The cover of a plug-in relay keeps out fingers and dust, lets staff see the armature move and serves as the handle. Heights count from the socket's top face. It sits on a 36 mm square flange at 5 mm, round a rim 33.2 mm square. On the two x sides the flange has notches 12 mm wide down to 2.4 mm, and catches 11.2 mm wide stand out to 17.25 mm from the axis between heights of 9 and 10.8 mm. Inside, a deck 32.8 mm square ends at 16 mm. Above it the widest live parts reach 15 mm from the axis, and the tallest rigid parts end at about 53.2 mm. Pulling the relay out takes up to 60 N. It must be self-extinguishing beside 220 V parts and near a warm coil. 300,000 are needed yearly.

Seeing inside, V-0 and a snap fit together lead to clear polycarbonate, moulded with a polished core and cavity. Two slides form the catch windows.

The wall is 1.3 mm throughout, with 0.6° of draft. The lower part is 36 mm square and clears the deck. Above 17.4 mm the sides step in to 34.2 mm with bevelled corners, still at least 0.5 mm clear of the widest parts inside. The roof is at 55.5 mm, which leaves 1 mm over the tallest.

The windows span 8.85 to 11 mm, so the cover snaps on with 0.15 mm of play. At 60 N, two catches with about 0.6 mm of overlap and 11.2 mm of width bear with about 4.5 MPa. Tongues 11.8 mm wide drop into the flange's notches; they locate the cover and deepen the wall under each window.

The gate sits in a shallow dimple on top, so its stub does not stand proud.

The part in build123d (millimetres):

```python
"""Cover."""

from build123d import *

CUT = Mode.SUBTRACT
DRAFT = 0.6
PLAY = 0.2
SLIDE_PLAY = 0.15
BASE_HALF = 18
BASE_CORNER = 5.4
FLANGE_Z = 2.4
FLANGE_TOP = 5
COVER_T, SHOULDER_Z, COVER_TOP, COVER_HALF, COVER_BEVEL = 1.3, 17.4, 55.5, 17.1, 6
NOTCH_Y = 6
BARB_Y = 5.6
BARB_Z = 9
BARB_H = 1.8
COVER_WINDOW = (BARB_Z - SLIDE_PLAY, BARB_Z + BARB_H + PLAY)
DIMPLE_D, DIMPLE_H, GATE_D = 4, 0.3, 2.4


def drafted(plan, z0, z1, mode=Mode.ADD, taper=DRAFT):
    """Extrudes a plan from z0 to z1, narrowing on the way by the mould's draft."""
    root = Plane((0, 0, z0), z_dir=(0, 0, z1 - z0))
    solids = [Solid.extrude(Pos(0, 0, z0) * face, (0, 0, z1 - z0)) for face in plan.faces()]
    add([s.draft(s.faces().filter_by(Axis.Z, reverse=True), root, taper) if taper else s for s in solids], mode=mode)


def span(xs, ys, mode=Mode.ADD, r=0):
    """A rectangle between two x and two y, with corner radius r."""
    w, h = abs(xs[1] - xs[0]), abs(ys[1] - ys[0])
    with Locations((sum(xs) / 2, sum(ys) / 2)):
        return RectangleRounded(w, h, r, mode=mode) if r else Rectangle(w, h, mode=mode)


def about(half, middle=0):
    return middle - half, middle + half


def block(xs, ys, zs, mode=Mode.ADD, taper=DRAFT, r=0):
    with BuildSketch() as plan:
        span(xs, ys, r=r)
    drafted(plan, *zs, mode, taper)


def rounds(places, d, zs, mode=Mode.ADD, taper=DRAFT):
    with BuildSketch() as plan, Locations(*places):
        Circle(d / 2)
    drafted(plan, *zs, mode, taper)


def octagon(inset):
    with BuildSketch() as plan:
        span(about(COVER_HALF - inset), about(COVER_HALF - inset))
        chamfer(plan.vertices(), COVER_BEVEL - 0.6 * inset)
        fillet(plan.vertices(), 2 - inset)
    return plan.sketch


inside, ledge = about(BASE_HALF - COVER_T), SHOULDER_Z - COVER_T
with BuildPart() as cover:
    block(about(BASE_HALF), about(BASE_HALF), (FLANGE_TOP, SHOULDER_Z), r=BASE_CORNER)
    fillet(cover.edges().group_by(Axis.Z)[-1], 0.6)
    drafted(octagon(0), SHOULDER_Z, COVER_TOP)
    fillet(cover.edges().group_by(Axis.Z)[-1], 0.5)
    block(inside, inside, (FLANGE_TOP, ledge), CUT, r=BASE_CORNER - COVER_T)
    drafted(octagon(COVER_T), ledge, COVER_TOP - COVER_T, CUT)
    rounds([(0, 0)], DIMPLE_D + COVER_T, (COVER_TOP - COVER_T, COVER_TOP - COVER_T - DIMPLE_H))
    rounds([(0, 0)], DIMPLE_D, (COVER_TOP, COVER_TOP - DIMPLE_H), CUT)  # the gate's dimple and pip
    rounds([(0, 0)], GATE_D, (COVER_TOP - DIMPLE_H, COVER_TOP))
    for s in (-1, 1):  # tongues in the base's notches
        block((s * (BASE_HALF - COVER_T), s * BASE_HALF), about(NOTCH_Y - 0.1), (FLANGE_Z, FLANGE_TOP), taper=0)
    block(about(BASE_HALF), about(BARB_Y + PLAY), COVER_WINDOW, CUT, 0)

result = cover.part
```
